To tell whether a tool sits flat on a robot's changing plate, air is blown at the tool's face and its back pressure is read. This part forms the outlet.

- Seat: an 8 mm hole, 5 mm deep, in the aluminium plate, with a 3 mm air hole below it.
- A seated tool's flat face lies 0.5 mm above the plate. The outlet must come close to it but never carry the tool.
- A tool hanging 1 mm off must read clearly as not seated.
- Dry air, 10 bar at most; dust and spatter outside.
- It must not come loose when tools land.
- 300 needed a year.

The signal comes from the ratio between the gap's area and that of a throttle in the air feed, ahead of the point where the pressure is read. The feed must have one, or the pressure stays near the supply's whether a tool is seated or not; a 1 mm bore, 0.8 mm², suits. With a 3 mm bore and the top 0.45 mm above the plate, a seated tool leaves 0.05 mm. That is π x 3 x 0.05 = 0.5 mm² against 0.8 mm² of throttle, so pressure builds up. At 1 mm more the gap exceeds the bore, whose 7.1 mm² is nine times the throttle, and the air escapes freely. The 0.05 mm also keeps the tool's weight off the part.

It is a plain ring, 5.45 mm long, turned from 303 stainless steel, which cuts easily and does not rust at the outlet. The outside is 8.04 mm for a press fit, with a tapered lead-in 0.8 mm long. The bore continues the air hole without a step.

The model, in build123d:

```python
"""Nozzle."""

from build123d import *

SEAT_H = 0.5
PAD_H = 5
NOZZLE_D = 8
NOZZLE_BORE = 3
PAD_TOP = SEAT_H - 0.05  # 0.05 below a seated tool's face, so the nozzle never carries the tool


def ring_outside(d):
    """Outer side (r, z) of a ring that is pressed into a seat of d, lead-in first."""
    return [(d / 2 - 0.3, -PAD_H), (d / 2 + 0.02, 0.8 - PAD_H), (d / 2 + 0.02, PAD_TOP)]


d = NOZZLE_D
bore = NOZZLE_BORE

with BuildPart() as ring:
    with BuildSketch(Plane.XZ):
        Polygon((bore / 2, -PAD_H), *ring_outside(d), (bore / 2, PAD_TOP), align=None)
    revolve()

result = ring.part
```
